Our model helicopter lands on two thin aluminium tubes, 3 mm outside and 2 mm inside. All four tube ends are open and sharp.

I need something that closes an end, keeps grass and grit out, and doesn't scratch a sports hall floor or a hand. It has to go on by hand without adhesive and stay on through landings and vibration, yet come off when a bent tube is replaced. It should not stand out beyond the tube's outside, where it would catch in grass. The bore is clear for at least 10 mm. The helicopter weighs about 330 g, so the load is a knock now and then. Count on 8,000 a year.

Rubber answers the floor, the hand and the fit at once, so the cap is one piece of NBR, pressed in a mould that parts at its shoulder.

The plug is 2.2 mm thick for a 2.0 mm bore. That 10% squeeze holds it without adhesive and still lets it be pulled out. It is 2.8 mm long, and its last 0.4 mm tapers to 1.8 mm so that it finds the hole.

The head is 3 mm across, flush with the tube, and covers the cut edge. It stands out 1.5 mm and is rounded to 0.8 mm at the end.

The model, in CadQuery:

```python
"""Skid cap."""

import cadquery as cq

SKID_D = 3
SKID_WALL = 0.5

plug = SKID_D / 2 - SKID_WALL + 0.1
cap = (
    cq.Workplane("XZ")
    .polyline([(0, -2.8), (plug - 0.2, -2.8), (plug, -2.4), (plug, 0), (SKID_D / 2, 0), (SKID_D / 2 - 0.03, 1.5), (0, 1.5)])
    .close()
    .revolve(360, (0, 0), (0, 1))
    .faces(">Z")
    .edges()
    .fillet(0.8)
)

result = cap
```
